Background: a welding robot's arm stands on a travelling carriage, and this column lifts it to its working height and leads its cables up.

Requirements:
- It stands between the carriage deck and a top plate 370 mm square. Deck to plate: 168 mm.
- The arm's four M16 screws, on a 300 mm square, come 3 mm through the top plate.
- The arm tips it with up to 2.5 kN m in any direction.
- Five lines, the thickest 22 mm with a 70 mm bend radius, run level 34 mm below the deck's underside. The deck is 25 mm thick, with a 200 mm opening under the column's middle.
- The lines leave level at the back in two groups, 96 mm apart, through grommets for a 50 mm hole.
- 25 a year.

The column has to be hollow for the cables and wide enough to stand round the arm's screws. A square hollow section of 350 x 350 x 10 mm in S355 does both with one saw cut at each end; four welded plates would add four long seams.

Its inner faces lie 15 mm outside the screw centres, so the arm's pull goes almost straight into the walls and the screw ends stay free. Even at the cable ports, the weakest section, tipping stress is only 2,500,000 / 940,000 = 2.7 MPa in the worst direction, over a corner. The width comes from the screws and not from strength.

Two 50 mm ports are drilled in the back wall, 48 mm each side of the middle and 105 mm above the deck. From the level run below, a line then climbs 34 + 25 + 105 = 164 mm, enough for two 70 mm bends.

The model, in CadQuery:

```python
"""Riser."""

import cadquery as cq

plate_t = 10
riser_w = 350
riser_h = 168
riser_r = 20
riser_port = (50, 105)
plug_y = 48


def hollow_section(w, h, wall, r, length):
    outer = cq.Workplane("XY").rect(w, h).extrude(length).edges("|Z").fillet(r)
    inner = (
        cq.Workplane("XY")
        .rect(w - 2 * wall, h - 2 * wall)
        .extrude(length)
        .edges("|Z")
        .fillet(r - wall)
    )
    return outer.cut(inner)


riser_ports = (
    cq.Workplane("XZ", origin=(0, riser_w / 2, 0))
    .pushPoints([(-plug_y, riser_port[1]), (plug_y, riser_port[1])])
    .circle(riser_port[0] / 2)
    .extrude(plate_t)
)

result = hollow_section(riser_w, riser_w, plate_t, riser_r, riser_h).cut(riser_ports)
```
